- Mounts a propeller on the bell of a small outrunner motor.
- Datum: the bell's flat front face, on the motor's axis.
- Motor: 4 mm shaft standing out 6.8 mm; three M2 threads, 4.5 mm deep, on an 11 mm circle.
- Propeller: hub 16 mm across and 9 mm high, 6.1 mm bore, flat rear face.
- The spinner is also the propeller's nut: M6, thread 9 mm deep.
- Turns anticlockwise seen from the front, up to 13,000 rpm. The propeller's drag must not loosen the nut.
- Torque 0.37 N m and thrust 22 N at full throttle.
- It must run true, and the propeller must come off without disturbing the motor joint.
- Ten a year.

At 13,000 rpm any runout shakes the wing, so the shaft bore, propeller seat and stud are turned concentric from one piece of 7075-T6. The 4 mm bore centres it on the shaft and is 8 mm deep, so the shaft's end never touches bottom.

Three M2 screws carry the torque: 0.37 N m on a 5.5 mm radius is 22 N each. They sit on a 4 mm flange, in scallops milled into the 15 mm body. The body is 10 mm high, so the heads lie below the propeller's seat and the hub covers them.

The stud rises 17 mm above the seat. Through the 9 mm hub, that leaves 8 mm in the spinner. Only its last 11 mm are threaded, so the hub sits mostly on plain shank. The thread is right-handed, which an anticlockwise propeller's drag tightens.

The part in OpenSCAD (millimetres):

```openscad
// Prop adapter. Centred by the motor's shaft and bolted to its bell; the propeller covers the screws.

$fn = 96;

MOTOR_SHAFT = 4;
ADAPTER = [15, 10];
STUD = 17;
LEAD_IN = 0.3;

ADAPTER_BORE = 7.5;
ADAPTER_FLANGE = 4;
ADAPTER_SCALLOP = 4.8;
ADAPTER_HOLES = [for (angle = [90, 210, 330]) 5.5 * [cos(angle), sin(angle)]];

d = ADAPTER[0];
high = ADAPTER[1];
eps = 0.01;

// Revolves an outline [radius, z] about z.
module turned(points) {
    rotate_extrude() polygon(points);
}

// A slot between the centres of its two round ends.
module slot(from, to, width) {
    hull()
        for (at = [from, to])
            translate(at) circle(d = width);
}

difference() {
    turned([
        [0, 0], [d / 2 - LEAD_IN, 0], [d / 2, LEAD_IN], [d / 2, high],
        [3, high], [3, high + STUD - 0.7], [2.3, high + STUD], [0, high + STUD]
    ]);

    translate([0, 0, -eps])
        cylinder(d = MOTOR_SHAFT, h = ADAPTER_BORE + 0.5 + eps);

    for (at = ADAPTER_HOLES) {
        translate([0, 0, ADAPTER_FLANGE])
            linear_extrude(high - ADAPTER_FLANGE + eps)
                slot(at, 3 * at, ADAPTER_SCALLOP);
        translate([at[0], at[1], -eps])
            cylinder(d = 2.2, h = ADAPTER_FLANGE + 2 * eps);
    }
}
```
